- Holds the top of a lift-off cabinet panel to the rail above. One finger draws it down; a push on the panel shuts it.
- Datum: middle of the panel's top edge, outer face. Sizes run down and inward.
- Housing: 36 mm wide inside at its face, from 14 to 78 down, 18 deep. Finger window 26 mm wide, from 19 to 42 down. Its top has a slot 20.4 wide, from 7.6 in to the back.
- Panel flange: 1.2 mm sheet, slot 24 wide, 7.5 to 18 in.
- Rail: 1.5 mm sheet, 2 mm above the edge, slot 28 wide, 7 to 18.5 in.
- Spring: 7 mm across, 13.5 left of centre seen from inside, 14.3 in. It pushes up with 5 N at rest, 10 N after the full 8 mm.
- A turned lock cam, tip 36.5 down, must block it.
- Outward pull on the locked panel: 150 N.
- 900 a year.

Finger pull, guide and catch are one moulding in PA6-GF30, which is stiff and slides dry on the housing.

The lower part is a cup, 35.8 mm wide and 22 mm high, open to the finger window and 14.6 mm deep. With draft, it has about 0.2 mm on each side at the housing's face. Its underside lies 36 mm down, so the spring bears on it and the turned cam blocks it after 0.5 mm.

The tongue is 20 × 10 mm and rises 6.5 mm above the panel, which puts 4.5 mm of it past the rail's underside. Drawn down 8 mm, it is clear. Its outer face is flat, so a pull cannot cam it down. The inner side is bevelled at 30 degrees and starts 0.8 mm below the rail, so pushing the panel shut drives the bolt down.

To keep the walls even, the tongue is a 3 mm plate with three 3 mm ribs. Under 150 N at 3.35 mm from its guide, the plate alone sees 503 / 30 = 17 MPa. All sides have 1 degree of draft.

The part in OpenSCAD (millimetres):

```openscad
// Latch bolt. A finger cup with a tongue, bevelled so that the panel slams shut.

$fn = 96;

WALL = 2;
DRAFT = 1;
PLAY = 0.2;
LATCH_DOWN = 46;
BOX_W = 40;
BOX_H = 68;
BOX_DEEP = 18;
BOX_TOP = LATCH_DOWN - BOX_H / 2 + WALL;
CUP_H = 22;
CUP_FLOOR = 3;
TONGUE_W = 20;
TONGUE_T = 10;
TONGUE_UP = 6.5;
TONGUE_TIP = 0.8;
TONGUE_RIB = 3;
BEVEL = 30;

back = BOX_DEEP - PLAY;
width = BOX_W - 2 * WALL - PLAY;
root = back - TONGUE_T;

// Block on z = 0, its sides leaning in by taper degrees
module drafted_block(size, h, taper) {
    inset = 2 * h * tan(taper);
    linear_extrude(height = h, scale = [(size.x - inset) / size.x, (size.y - inset) / size.y])
        square(size, center = true);
}

// The same with corners of radius r at z = 0
module drafted_round_block(size, r, h, taper) {
    hull()
        for (x = [-1, 1], y = [-1, 1])
            translate([x * (size.x / 2 - r), y * (size.y / 2 - r), 0])
                cylinder(h = h, r1 = r, r2 = r - h * tan(taper));
}

module tongue() {
    length = BOX_TOP + 1 + TONGUE_UP;
    translate([0, TONGUE_UP - length / 2, root])
        drafted_block([TONGUE_W, length], TONGUE_T, DRAFT);
}

module bevel() {
    rotate([90, 0, 90])
        linear_extrude(height = 2 * TONGUE_W, center = true)
            polygon([
                [TONGUE_UP, root + TONGUE_TIP],
                [TONGUE_UP, root + TONGUE_TIP + TONGUE_T],
                [TONGUE_UP - TONGUE_T * tan(BEVEL), root + TONGUE_TIP + TONGUE_T]
            ]);
}

// cored out between three ribs
module cores() {
    for (side = [-1, 1])
        translate([side * (TONGUE_W - TONGUE_RIB) / 4, 0, root + CUP_FLOOR])
            drafted_block([(TONGUE_W - 3 * TONGUE_RIB) / 2, 3 * BOX_TOP], TONGUE_T, -DRAFT);
}

// Widest at the root of the tongue, drafted both ways from there
module cup() {
    translate([0, -BOX_TOP - CUP_H / 2, root])
        hull() {
            drafted_round_block([width, CUP_H], 2, TONGUE_T, DRAFT);
            mirror([0, 0, 1])
                drafted_round_block([width, CUP_H], 2, root - PLAY, DRAFT);
        }
}

module hollow() {
    translate([0, -BOX_TOP - CUP_H / 2, back - CUP_FLOOR])
        mirror([0, 0, 1])
            drafted_round_block([width - 2.5 * WALL, CUP_H - 2.5 * WALL], 1, back - CUP_FLOOR, -DRAFT);
}

difference() {
    union() {
        difference() {
            tongue();
            bevel();
            cores();
        }
        cup();
    }
    hollow();
}
```
